An aileron servo sits inside each wing of a drone, behind a window in the lower skin; this part holds servo, cover and lead socket there, and one design should serve left and right, 400 a year. Measure from the window's centre and up from the skin's outer face. The window is 50.6 × 64.6 mm in 0.8 mm ABS, and a 50 × 64 × 0.8 mm cover must lie flush in it. The servo, 30 × 30 × 10 mm, enters from below; its two lugs measure 42 mm from end to end, and have screw holes 18 mm ahead and 18 mm aft, and upper faces at 7.6 mm. The lead's socket, 4.2 mm wide, 7 mm high and 7 mm long, sits 27 mm inboard with its mouth 14.5 mm ahead, facing aft. The upper skin is about 12 mm up, and ribs stand 98 mm apart. The servo stalls at 0.75 N m.

At stall the two screws react 0.75 N m over 36 mm, or 21 N each, and a 0.8 mm skin can't take that at a point. The frame spreads it round the window.

Its base is a ring of 57 × 71 mm, 1.2 mm thick. It laps the skin by 3.2 mm outside the window and leaves a 2.5 mm ledge inside, on which the cover lies flush, glued with the same 0.18 mm bond line as the skin. The 45 mm opening lets the servo pass with its lugs.

Two bridges rise from the ring and reach over the lugs. They are 7 mm wide and 4.1 mm thick, with 1.7 mm pilots for tapping screws driven from below, so the servo comes out through the window.

"Inboard" changes ends between left and right wings. The frame therefore has a socket seat at each end and is otherwise symmetrical across the span. Printed in PA12, the spare seat costs next to nothing and saves a second part.

CAD program (build123d, mm):

```python
"""Servo frame. A ledge for the cover, two bridges that the servo's lugs are screwed to, and at each end a seat for its socket, so that it suits both wings.

The origin is on the servo's output axis, 7.5 mm aft of the window's centre and 6.6 mm above the skin's outer face; x points aft, z up."""

from build123d import *

SIDES = (-1, 1)  # left, right
CUT = Mode.SUBTRACT
PRINT_WALL = 0.8
SMALL_PILOT = 1.7
BOND = 0.18  # bond line on a shell's free inner face
GH = (4.2, 7, 4)
LINE_SOCKET_L = 7
SKIN_WALL = 0.8
WING_SERVO_RISE = 6.6
COVER = (50, 64)
SERVO_SOCKET = (-22, 27, -0.9)  # its mouth in the servo's bay: x, inboard, z
SERVO_X = (-22.5, 7.5)
LUG_X = (-25.5, 10.5)
LUG_T = 2


def slab(x, y, z):
    """A block between two values on each axis."""
    (x0, x1), (y0, y1), (z0, z1) = sorted(x), sorted(y), sorted(z)
    return Solid.make_box(x1 - x0, y1 - y0, z1 - z0, Plane((x0, y0, z0)))


def span(size, centre=0):
    return centre - size / 2, centre + size / 2


def rod(start, end, diameter):
    way = Vector(end) - Vector(start)
    return Solid.make_cylinder(diameter / 2, way.length, Plane(start, z_dir=way))


COVER_X = sum(SERVO_X) / 2

floor = SKIN_WALL + BOND - WING_SERVO_RISE
inner, roof = COVER[0] - 5, 5.1
with BuildPart() as frame:
    with BuildSketch(Plane.XY.offset(floor)):
        with Locations((COVER_X, 0)):
            RectangleRounded(COVER[0] + 7, COVER[1] + 7, 5)
            RectangleRounded(inner, COVER[1] - 5, 2, mode=CUT)
    extrude(amount=1.2)
    for lug, out in zip(LUG_X, SIDES):
        edge = COVER_X + out * inner / 2
        add([slab((edge, edge + out * 1.5), span(14), (floor, roof)), slab((lug - out * 2.7, edge), span(7), (LUG_T / 2, roof))])
        add(rod((lug, 0, 0), (lug, 0, 8), SMALL_PILOT), mode=CUT)
    x, y, z = SERVO_SOCKET
    for end in SIDES:
        wall = span(PRINT_WALL, end * (y + GH[0] / 2 + 0.05 + PRINT_WALL / 2))
        add([slab((COVER_X - inner / 2, x), (end * (y - GH[0] / 2), end * COVER[1] / 2), (floor, floor + 1.2)), slab((x - LINE_SOCKET_L, x), wall, (floor, z + 2))])

result = frame.part
```
